When a vacuum pump draws water vapour, its user lets some room air into the second stage. This hand valve in the pump's side meters that air.

- Open, it passes about 540 l/h into vacuum; shut, none. It is turned by hand while the pump runs, and vibration must not shift it.
- Its hole, with depths from the pump's flat side face: 10 mm bore to 12.5 mm, with a lead-in; M8 x 1 thread to 22 mm; at 25 mm a 118° cone, 7 mm across, that narrows to a 4 mm air hole.
- An M3 stop screw crosses the bore with its centre 7.3 mm deep. Its tip stands 4 mm from the bore's axis. It must end the opening at one and a half turns and keep the valve captive.
- A plug 23 mm across sits 24 mm above the axis.
- The valve may stand out 17 mm when open.
- Damp room air, 12 to 40 °C.
- Yearly need: 4,000.

One turned piece can be handle, stem and jet. I make it from 6061 bar and anodise it 10 µm against damp air and fingers.

Air enters a 3 mm hole in the outer face and leaves through a 1 mm cross hole near the tip. That jet meters it: 0.79 mm² × 0.19 l/s per mm² = 0.15 l/s, or 540 l/h. Beyond the jet, an O-ring on the tip closes against the cone. The head meets the side face when shut, so hard turning can't crush the ring.

A second O-ring seals the stem in the 10 mm bore. Its groove has a 7.6 mm root, which squeezes the 1.5 mm cord by 20%. Its friction also holds the setting.

The stop screw stands in a groove 4.7 mm wide. From shut, the stem can move out 1.5 mm before the groove's inner side meets the screw, which is one and a half turns at 1 mm pitch.

The head is 18 mm across and 10 mm high. It clears the plug above by 3.5 mm and stands out 11.5 mm when open.

The part in CadQuery (millimetres):

```python
"""Ballast knob."""

import math
import cadquery as cq

POINT = math.tan(math.radians(31))  # depth of a 118 degree drill point for each mm of radius

KNOB_STOP = 7.3
KNOB_STOP_HOLE_D = 3
KNOB_D, KNOB_H, KNOB_LIFT = 18, 10, 1.5
KNOB = [(1.6, -27.1), (1.9, -26.8), (1.9, -24.5), (3, -24.5), (3, -20.5), (3.4, -20.5), (4, -19.9), (4, -12), (4.7, -12), (4.96, -11.6), (4.96, 0), (KNOB_D / 2, 0), (KNOB_D / 2, KNOB_H - 0.6), (KNOB_D / 2 - 0.6, KNOB_H)]
KNOB_GROOVES = [(3, -26.1, 1.6), (6.5, -14, 2), (7.6, -4.6, 2), (7, -KNOB_STOP - KNOB_STOP_HOLE_D / 2 - KNOB_LIFT, 4.7)]
KNOB_HOLE_D, KNOB_HOLE_DEPTH = 3, KNOB_H + 23
AIR_JET, AIR_JET_Z = 1, -22.3  # the jet passes 540 l/h


def turned(profile):
    """A solid of revolution from (radius, z) points."""
    points = [(0, profile[0][1]), *profile, (0, profile[-1][1])]
    return cq.Workplane("XZ").polyline(points).close().revolve(360, (0, 0, 0), (0, 1, 0))


knob = turned(KNOB)
for root, z, width in KNOB_GROOVES:
    groove = cq.Workplane("XY", origin=(0, 0, z)).circle(KNOB_D / 2).circle(root / 2).extrude(width)
    knob = knob.cut(groove)

hole_end = KNOB_H - KNOB_HOLE_DEPTH
drill = (
    cq.Workplane("XZ")
    .moveTo(0, hole_end - KNOB_HOLE_D / 2 * POINT)
    .lineTo(KNOB_HOLE_D / 2, hole_end)
    .lineTo(KNOB_HOLE_D / 2, KNOB_H)
    .lineTo(0, KNOB_H)
    .close()
    .revolve(360, (0, 0, 0), (0, 1, 0))
)
air_jet = cq.Workplane("YZ").center(0, AIR_JET_Z).circle(AIR_JET / 2).extrude(5)

result = knob.cut(drill).cut(air_jet)
```
